A cold-cathode vacuum gauge needs 10,000 end plates a year, two in each gauge, to close its earthed discharge cell while letting gas and starting electrons through. They lie in a 24 mm bore at either end of a cathode tube 23.8 mm outside; from the bore's step, which narrows to 22 mm, it is 47.3 mm to the circlip, and the tube takes 46.1 mm of that. At the step end a 2.5 mm anode at about 3 kV passes through on the axis, and behind the plate a glowing coil spans a 55° arc, 4.8 to 5.4 mm from the axis; nothing fixes the plate's angle, process gas at up to 6 bar absolute reaches both faces equally at 5 to 60 °C, plastic and zinc are barred, and technicians take the plates out for cleaning.

The plate must close the cell electrically and stay open to gas and electrons, so it is a disc with a ring of ports. Bare 304 stainless stands the gas and the cleaning without plating.

The tube leaves 1.2 mm for two plates. At 0.5 mm each they fit with 0.2 mm of end play. A diameter of 23.8 mm leaves 0.1 mm all round, so the plate slides out by hand, yet it still laps the step by 0.9 mm.

The 6 mm centre hole keeps 1.75 mm between the anode and earth. Eight 2.2 mm ports sit at 5.2 mm radius and reach from 4.1 to 6.3 mm, which covers the coil's whole path. They are 45° apart, less than the coil's 55°, so a port centre always faces the coil however the plate is turned.

Stamping suits a flat part whose smallest hole is over four times the sheet thickness. Both faces are alike, so one plate serves either end.

The model, in CadQuery:

```python
"""Cathode plate."""

import cadquery as cq

CATHODE_D = 23.8
CATHODE_T = 0.5
CATHODE_HOLE = 6
PORT_R, PORT_D, PORTS = 5.2, 2.2, 8  # let gas in at one end and the striker's electrons at the other


def ring(outside, bore, length):
    return cq.Workplane("XY").circle(outside / 2).circle(bore / 2).extrude(length)


ports = (
    cq.Workplane("XY")
    .polarArray(PORT_R, 0, 360, PORTS)
    .circle(PORT_D / 2)
    .extrude(CATHODE_T)
)
plate = ring(CATHODE_D, CATHODE_HOLE, CATHODE_T).cut(ports)

result = plate
```
